Rear plate of a removable phone clamp. From the tilt axis, x toward the viewer, z up, mm:

- Socket behind: a slot open at the top, closed at z −9. Floor x 29.3, half width 9.3 to x 30.9, then 45° in to 7.3. Socket's front x 34. Two sprung teeth there reach x 36.2, tips y ±17.1, undersides z 6; they give 1.6 inward.
- Clamp body in front, its back at x 39.5: 44 wide, z −26.5 to 14.5, with two horns, y ±16.5 to ±22, up to z 22.5; M3 threads at (y ±16, z −6).
- Inside the body: a pinion on a 3 × 10 pin at (0, −6), starting x 34.7; stop pins 2 × 10 at (−4, −23) and (4, 11), starting x 36.
- Phone hook, also on x 39.5: M3 threads at y 0, z −36 and −52.

Phone and clamp: 0.29 kg. Make ten a year.

Everything in front bolts to one plane, x 39.5, so that face lies on the printer's bed and comes out flat; the dovetail rises from it. PETG is tough enough for catches that click often.

The plate is 3 mm thick behind the clamp body and shares its outline, with two short horns at the top. Down the middle runs a spine, 24 wide and 5.5 thick, which carries on to z −60 as a tail for the hook's two screws.

The tongue is 18 mm wide with 0.3 mm of play in its slot. Its lower end seats on the slot's end, so an error in the flanks doesn't shift the height, and it is tapered there to find the slot. Two catches lie 0.6 mm under the teeth and overlap them by 0.8 mm; their sloped lower sides press the teeth inward as the clamp goes down.

All screws are countersunk from behind. Blind holes for the three pins are 0.2 mm over size.

The model, in CadQuery:

```python
"""Holder back."""

import math
import cadquery as cq

FIT = 0.2  # between a print and what lies in it
SLIDE = 0.3  # between prints that slide
LEAD_IN, HOLE_LEAD_IN = 0.5, 0.3
M3_CLEAR, M3_SINK = 3.4, 6.72  # the countersink of ISO 10642
DOWEL_D = 3
BRACKET_REACH = 26.5
SOCKET_T = 7.5
SOCKET_HALF = 17.5
SOCKET_TOP = 14
SOCKET_FLOOR = 2.8
TONGUE_HALF, TONGUE_LOW, TONGUE_TOP = 9, -9, 10.5  # a parallel dovetail, whose lower end seats on the end of its slot
TONGUE_LAND, TONGUE_FLANK, SLOT_FLARE = 1.2, 2, 1
LATCH_T = 1.6
TOOTH_Z = 6
BARB = 0.8
RAMP = 20
TOOTH_Y = SOCKET_HALF - LATCH_T / 2 + BARB / 2  # its tip; it bears in line with its arm, so a pull doesn't open it
CATCH_W, CATCH_LAND, CATCH_SLACK = 3.3, 1, 0.6  # with the tongue seated the latches click, even if both prints are 0.25 off
BACK_X = BRACKET_REACH + SOCKET_T
BODY_X = 39.5
BODY_HALF = 22
BODY_HALF_H = 20.5
WING_T = 3  # the back's thickness outside its spine
CLAMP_Z = -6  # the middle of the jaws
HORN_IN = 16.5
HORN_OUT = BODY_HALF
HORN_TOP = 22.5
HORN_CHAMFER = 1
BODY_SCREW_Y = 16
PINION_PIN_X = 34.7
STOP_PIN_D = 2
STOP_PIN_X = 36
STOP_PIN_Y = -4
STOP_PIN_Z = -17
REST_HALF = 12
TAIL_END = -60
REST_SCREWS = (-36, -52)


def seat(part, points, d, depth):
    """Holes with a lead-in, at points in y and z on the body's side of the part."""
    return (
        part.copyWorkplane(cq.Workplane("YZ", origin=(BODY_X, 0, 0)))
        .pushPoints(points)
        .cskHole(d, d + 2 * HOLE_LEAD_IN, 90, depth)
    )


def dovetail(z, half=TONGUE_HALF):
    """The tongue's section at a height."""
    tip = BRACKET_REACH + SOCKET_FLOOR + SLIDE
    knee = tip + TONGUE_LAND
    flank = [(tip, half), (knee, half), (knee + TONGUE_FLANK, half - TONGUE_FLANK), (BACK_X, half - TONGUE_FLANK)]
    points = [(x, -y, z) for x, y in flank] + [(x, y, z) for x, y in flank[::-1]]
    return cq.Wire.makePolygon([cq.Vector(*p) for p in points], close=True)


STOP_PINS = [(side * STOP_PIN_Y, CLAMP_Z + side * STOP_PIN_Z) for side in (1, -1)]
BODY_SCREWS = [(side * BODY_SCREW_Y, CLAMP_Z) for side in (-1, 1)]


def horned_outline():
    """The outline in y and z that the holder's back and body share: a block with two horns."""
    half = [
        (HORN_OUT, CLAMP_Z - BODY_HALF_H),
        (HORN_OUT, HORN_TOP - HORN_CHAMFER),
        (HORN_OUT - HORN_CHAMFER, HORN_TOP),
        (HORN_IN + HORN_CHAMFER, HORN_TOP),
        (HORN_IN, HORN_TOP - HORN_CHAMFER),
        (HORN_IN, CLAMP_Z + BODY_HALF_H),
    ]
    return half + [(-y, z) for y, z in half[::-1]]


inner, ledge = TOOTH_Y - BARB, TOOTH_Z - CATCH_SLACK
land = ledge - CATCH_LAND

back = cq.Workplane("YZ", origin=(BODY_X, 0, 0)).polyline(horned_outline()).close().extrude(-WING_T)

# spine and tail
spine = cq.Workplane(origin=(BACK_X, 0, TAIL_END)).box(
    BODY_X - BACK_X, 2 * REST_HALF, SOCKET_TOP - TAIL_END, centered=(False, True, False)
)
back = back.union(spine)

# the tongue and its lead-in
tongue = cq.Solid.makeLoft(
    [
        dovetail(z, TONGUE_HALF - less)
        for z, less in ((TONGUE_LOW, SLOT_FLARE), (TONGUE_LOW + 2 * SLOT_FLARE, 0), (TONGUE_TOP, 0))
    ],
    True,
)
nose = (BRACKET_REACH + SOCKET_FLOOR + SLIDE, 0, TONGUE_LOW)
back = back.union(cq.Workplane(obj=tongue)).edges(cq.selectors.NearestToPointSelector(nose)).chamfer(LEAD_IN)

# the catch under each latch's tooth
tip = land - CATCH_W / math.tan(math.radians(RAMP))
catch = (
    cq.Workplane("YZ", origin=(BODY_X - WING_T, 0, 0))
    .polyline([(inner + CATCH_W, tip), (inner + CATCH_W, ledge), (inner, ledge), (inner, land)])
    .close()
    .extrude(BACK_X + SLIDE + WING_T - BODY_X)
)
back = back.union(catch).union(catch.mirror("XZ"))

back = (
    back.copyWorkplane(cq.Workplane("ZY", origin=(BODY_X - WING_T, 0, 0)))
    .pushPoints([(z, y) for y, z in BODY_SCREWS])
    .cskHole(M3_CLEAR, M3_SINK, 90, WING_T)
)
back = seat(back, STOP_PINS, STOP_PIN_D + FIT, BODY_X - STOP_PIN_X + FIT)
back = seat(back, [(0, CLAMP_Z)], DOWEL_D + FIT, BODY_X - PINION_PIN_X)  # the pinion's pin
back = (
    back.copyWorkplane(cq.Workplane("ZY", origin=(BACK_X, 0, 0)))
    .pushPoints([(z, 0) for z in REST_SCREWS])
    .cskHole(M3_CLEAR, M3_SINK, 90, BODY_X - BACK_X)
)

result = back
```
